Fingers must be kept out of the gap round the edge of a wheeled robot's motor plate, which is 8 mm thick, 32 mm wide at the axle and rounded to a 26 mm radius about the motor shaft, 59.9 mm away; its edge has M3 threads at mid-thickness, one in each flank 2 mm from the axle's axis toward the motor, and one at the tip. Measured from the plate's motor face, a 62 mm pulley turns on the axle from 10 mm outward, the belt runs from 12.3 to 21.3 mm, and a 26 mm pulley on the motor shaft can shift 1.5 mm either way. From 15 mm outward a separate cover takes over, located by three lugs 13 mm wide at the tip and 90 degrees to either side of it, and it must lift off while this part stays put; twenty are needed a year.

This is a thin rim that follows the plate's outline, steps outward and has no straight parting line. At twenty a year it is printed in PA12 powder, black.

Round the motor it forms a band from 1 to 15 mm above the motor face, with an outer radius of 29 mm. Inside, above the plate, the radius is 26.3 mm, while the pulley at the end of its shift reaches only 14.5 mm.

Two legs, 2 mm thick, run down the plate's flanks to the side screws. They end flush with the plate at 8 mm, which leaves 2 mm to the large pulley.

Three seats, 13.6 mm wide, are cut back to a radius of 27.9 mm for the cover's lugs. The side screws hold the guard alone. The tip screw passes through lug and guard together, so undoing it frees the cover and leaves the guard in place. All three holes are 3.4 mm.

CAD program (build123d, mm):

```python
"""Belt guard. The rim round the motor plate, open toward the wheel."""

import math
from build123d import *

def sin(angle):
    return math.sin(math.radians(angle))


def cos(angle):
    return math.cos(math.radians(angle))


UP = (Align.CENTER, Align.CENTER, Align.MIN)
SIDES = (1, -1)
WHEEL_D = 83
WHEEL_X = 69
BELT_CENTRES = 59.9
PLATE_X, PLATE_T, PLATE_R, PLATE_HALF, PLATE_TAIL, PLATE_NECK, PLATE_CORNER = 46, 8, 26, 16, 21, 7, 3
COVER_SCREW_AT = 2
COVER_WALL = 2
COVER_R = 28.3
COVER_H = 34
COVER_FLAT = 9
COVER_BAND = 14
COVER_SKIRT = 30
COVER_SEAM, LUG_W, LUG_ANGLE, TYRE_ROOM = 1 + COVER_BAND, 13, 90, WHEEL_D / 2 + 1.5


def frame_at(origin, z_dir, x_dir=None):
    return Plane(origin, x_dir=x_dir, z_dir=z_dir).location


def plate_outline(grow=0):
    with BuildSketch() as outline:
        reach = math.hypot(BELT_CENTRES - PLATE_NECK, PLATE_HALF)
        angle = 180 - math.degrees(math.atan2(PLATE_HALF, BELT_CENTRES - PLATE_NECK) + math.acos(PLATE_R / reach))
        x, y = BELT_CENTRES + PLATE_R * cos(angle), PLATE_R * sin(angle)
        with BuildLine():
            Polyline((x, y), (PLATE_NECK, PLATE_HALF), (-PLATE_TAIL, PLATE_HALF), (-PLATE_TAIL, -PLATE_HALF), (PLATE_NECK, -PLATE_HALF), (x, -y))
            ThreePointArc((x, -y), (BELT_CENTRES + PLATE_R, 0), (x, y))
        make_face()
        fillet(outline.vertices().group_by(Axis.X)[0], PLATE_CORNER)
        if grow:
            offset(amount=grow)
    return outline.sketch


COVER_SCREWS = [frame_at((COVER_SCREW_AT, side * PLATE_HALF, PLATE_T / 2), (0, side, 0)) for side in SIDES] + [frame_at((BELT_CENTRES + PLATE_R, 0, PLATE_T / 2), (1, 0, 0))]


def cover_hood(inset):
    """Dome over the motor pulley, drawn on down the belt's runs."""
    with BuildSketch(Plane.YZ.offset(BELT_CENTRES)) as section:
        with Locations((0, PLATE_T)):
            Rectangle(COVER_R - inset, COVER_H - PLATE_T - inset, align=Align.MIN)
        fillet(section.vertices().group_by(Axis.Y)[-1].sort_by(Axis.X)[-1], COVER_R - COVER_FLAT - inset)
    with BuildPart() as hood:
        revolve(section.sketch, Axis((BELT_CENTRES, 0, 0), (0, 0, -1)), 90)
        extrude(section.sketch, amount=BELT_CENTRES - COVER_SKIRT + inset, dir=(-1, 0, 0))
        mirror(about=Plane.XZ)
        with Locations((0, 0, WHEEL_X - PLATE_X - 1)):  # room for the tyre
            Cylinder(TYRE_ROOM + inset, COVER_H, align=UP, mode=Mode.SUBTRACT)
    return hood.part


LUGS = [Pos(BELT_CENTRES, 0) * Rot(0, 0, angle) for angle in (-LUG_ANGLE, 0, LUG_ANGLE)]
LUG_IN = PLATE_R + COVER_WALL

hood, room, rim, seat = cover_hood(0), cover_hood(COVER_WALL), plate_outline(COVER_WALL), plate_outline()
with BuildPart() as guard:
    extrude(Pos(0, 0, 1) * rim, amount=PLATE_T + 1)
    with Locations((BELT_CENTRES, 0, 1)):
        Cylinder(COVER_R + 0.7, COVER_BAND, align=UP)
    add(hood)
    split(bisect_by=Plane.XY.offset(COVER_SEAM), keep=Keep.BOTTOM)
    split(bisect_by=Plane.YZ.offset(COVER_SCREW_AT - 6))
    add(room, mode=Mode.SUBTRACT)
    extrude(seat, amount=PLATE_T, mode=Mode.SUBTRACT)
    with Locations((COVER_SKIRT, 0, PLATE_T)):  # the legs stand free
        Box(2 * COVER_SKIRT, 2 * COVER_R, 2, align=(Align.MAX, Align.CENTER, Align.MIN), mode=Mode.SUBTRACT)
    with Locations(*[lug * Pos(LUG_IN - 0.1, 0) for lug in LUGS]):  # seats for the cover's lugs
        Box(6, LUG_W + 0.6, COVER_SEAM, align=(Align.MIN, Align.CENTER, Align.MIN), mode=Mode.SUBTRACT)
    with Locations(*COVER_SCREWS):
        Cylinder(3.4 / 2, 20, mode=Mode.SUBTRACT)

result = guard.part
```
